Three brass pins in the male end of a mains cord need a rigid, insulating holder. It also forms the floor of the recess that the mating connector pushes against, so that floor is our datum.

Pin axes are at y, z = (0, 4), (-6.5, -4) and (6.5, -4), to hold within 0.2 mm. Each pin is 6 x 2 mm, flat side level, to 3 mm behind the floor. It is then 3.4 mm round up to a crimp that starts at 7.5 mm, where the tool needs free access.

Sliding in and out, the three pins together see 17 N, or 28 N where friction is high, and the floor takes a 50 N push. The recess is 29.2 x 21.2 mm at the floor. A soft body is moulded round the holder afterwards, up to 34 x 26 mm outside, and must not pull off it. Hard PVC is also moulded against the rear. The pins may reach 70 °C at 250 V, and the material must be self-extinguishing. Make it for 300,000 cords a year.

Sliding pins into finished holes would leave play and need another means of keeping them in. I mould the holder round the three pins instead, so the plastic closes on the step from flat to round and holds them both ways. PBT with 30 per cent glass, in a self-extinguishing grade, stays stiff at 70 °C, which keeps the pins in position.

The holder is 6 mm deep and ends 1.5 mm before the crimps. A solid block of that depth would sink and warp, so it is cored from behind to a 2 mm floor and a wall of about 2 mm. A boss of 8 x 5.6 mm stays round each pin for its full depth. The hard PVC later fills the hollow and backs the floor.

Outside it measures 27 x 19 mm, inside the recess's outline, so the soft body closes the edge of the floor. From 2.5 mm back a rim stands 0.8 mm proud, and the body locks round it. Draft of 0.6 degrees lets it leave a straight-pull mould. Only the rim's outer sides are straight, but they are 3.5 mm long and shrink away from the steel.

The model, in CadQuery:

```python
"""Blade carrier.

x runs back from the mouth of the recess, so the floor, which is the brief's datum, lies at x = 20.
"""

import math
import cadquery as cq

POLE_PITCH, EARTH_OFFSET = 13, 8
RECESS_L = 20
BLADE_W, BLADE_T = 6, 2  # section
POLES = [(0, EARTH_OFFSET / 2), (-POLE_PITCH / 2, -EARTH_OFFSET / 2), (POLE_PITCH / 2, -EARTH_OFFSET / 2)]  # y, z of earth, neutral, line
DRAFT = 0.6
BLADE_CORNER_D = 6.2  # the size across the rounded corners
SHOULDER_X, BARREL_D = 23, 3.4
WALL = 1.3
PLATE_T = 2
RIM_W = 0.8
RIM_X = 22.5
SEAT_X = 24
SEAT_R = 2
CARRIER_REAR = SEAT_X + PLATE_T
PLUG_SEAT = (27, 19)
BOSS = (8, 5.6, 2)


def lean(length, angle=DRAFT):
    return length * math.tan(math.radians(angle))


def rounded(w, h, r):
    """A rounded rectangle."""
    return cq.Sketch().rect(w, h).vertices().fillet(r)


def tapered(wide_x, narrow_x, w, h, r, pole=(0, 0)):
    """A loft along the axis: w by h at wide_x, less the draft at narrow_x."""
    less = 2 * lean(abs(wide_x - narrow_x))
    narrow = rounded(w - less, h - less, r).moved(cq.Location(cq.Vector(0, 0, narrow_x - wide_x)))
    return cq.Workplane("YZ", origin=(wide_x, *pole)).placeSketch(rounded(w, h, r), narrow).loft()


def blade_carrier_outside():
    rim = (
        cq.Workplane("YZ", origin=(RIM_X, 0, 0))
        .placeSketch(rounded(PLUG_SEAT[0] + 2 * RIM_W, PLUG_SEAT[1] + 2 * RIM_W, SEAT_R + RIM_W))
        .extrude(CARRIER_REAR - RIM_X)
    )
    return tapered(RIM_X, RECESS_L, *PLUG_SEAT, SEAT_R).union(rim)


def plate_hollow():
    """The blade carrier is cored out from behind, but for a boss round each blade."""
    floor = RECESS_L + PLATE_T
    hollow = tapered(CARRIER_REAR, floor, *[size - 2 * WALL for size in PLUG_SEAT], WALL)
    for pole in POLES:
        hollow = hollow.cut(tapered(floor, CARRIER_REAR, *BOSS, pole=pole))
    return hollow


def blades():
    """The flat pins with rounded corners, and behind their shoulders the round barrels, as far as they lie in the carrier."""
    front = cq.Workplane("YZ", origin=(RECESS_L, 0, 0)).pushPoints(POLES)
    corners = front.circle(BLADE_CORNER_D / 2).extrude(SHOULDER_X - RECESS_L)
    pins = (
        cq.Workplane("YZ", origin=(RECESS_L, 0, 0))
        .pushPoints(POLES)
        .rect(BLADE_W, BLADE_T)
        .extrude(SHOULDER_X - RECESS_L)
        .intersect(corners)
    )
    barrels = (
        cq.Workplane("YZ", origin=(SHOULDER_X, 0, 0))
        .pushPoints(POLES)
        .circle(BARREL_D / 2)
        .extrude(CARRIER_REAR - SHOULDER_X)
    )
    return pins.union(barrels)


result = blade_carrier_outside().cut(plate_hollow()).cut(blades())
```
